A plastic bush steadies the free end of a thin steel cable tube at a robot's elbow. This part holds the bush on the motor's encoder.

- Datum: the encoder's end face and axis, up away from the motor.
- Encoder: aluminium body, 56.96 mm across. Two M3 screws pass through it on a 49 mm circle, 180° apart, and may clamp this part too.
- At right angles to the screws, a cable plug sits in the face from 21 to 26 mm off the axis. It must stay free.
- Bush: 30.05 mm body, rising to 7 mm. Its 40 mm flange, 1.5 mm thick, lies 0.3 mm above the encoder and must not lift out.
- The tube turns ±145° in the bush. The load is the light side pull of a cable bundle.
- Dry, under a cover. 1,000 a year.

The holder has to put the bush on the encoder's axis without squeezing plastic under the screws. I mill it from 6061-T6 as a bridge 62 mm long, 36 mm wide and 5 mm thick.

Two end lugs reach 2 mm down over the encoder's rim. Their 57 mm seat centres the part, and the M3 screws clamp metal on metal. The 36 mm width ends 18 mm from the axis, so the holder stays 3 mm clear of the plug. The bush's flange sticks out 2 mm at each long side, 20 mm from the axis, and still leaves the plug 1 mm.

The bush is pressed into a 30 mm bore. Under it, a recess 41 mm across and 1.8 mm deep takes the flange. That is the flange's 1.5 mm plus the 0.3 mm of play, so the flange is caught between holder and encoder even if the press fit loosens. The bore keeps 3.2 mm of height. Its lead-in takes 0.5 mm of that, and the 2.7 mm left to grip the bush are enough for a light side load.

CAD program (OpenSCAD, mm):

```openscad
// J2 bush holder. Centred on the J2 encoder's rim, and screwed down with it, metal on metal.

$fn = 180;
eps = 0.01;

LEAD_IN = 0.5;
CLEARANCE = 3.4;  // M3

journal = 35;  // front bearing seat of the rotor shaft
encoder = journal + 22;
encoder_circle = journal + 14;

RECESS = 2;
BUSH_D = 30;
BUSH_FLANGE = 40;
BUSH_FLANGE_T = 1.5;
BUSH_PLAY = 0.3;
// the bush's holder
BRIDGE_D = 62;
BRIDGE_W = 36;
BRIDGE_T = 5;

// A bored pocket with a lead-in, upward from its mouth at z = 0.
module seat(d, depth) {
    rotate_extrude()
        polygon([
            [0, -eps],
            [d / 2 + LEAD_IN, -eps],
            [d / 2 + LEAD_IN, 0],
            [d / 2, LEAD_IN],
            [d / 2, depth],
            [0, depth]
        ]);
}

difference() {
    translate([0, 0, -RECESS])
        linear_extrude(RECESS + BRIDGE_T)
            intersection() {
                circle(d = BRIDGE_D);
                square([2 * BRIDGE_D, BRIDGE_W], center = true);
            }

    // Encoder seat
    translate([0, 0, -RECESS])
        seat(encoder, RECESS);

    // Flange recess
    translate([0, 0, -eps])
        cylinder(d = BUSH_FLANGE + 1, h = BUSH_FLANGE_T + BUSH_PLAY + eps);

    // Bush seat
    translate([0, 0, BUSH_FLANGE_T + BUSH_PLAY])
        seat(BUSH_D, BRIDGE_T - 1);

    // Screws
    for (side = [-1, 1])
        translate([side * encoder_circle / 2, 0, -1])
            cylinder(d = CLEARANCE, h = BRIDGE_T + 1 + eps);
}
```
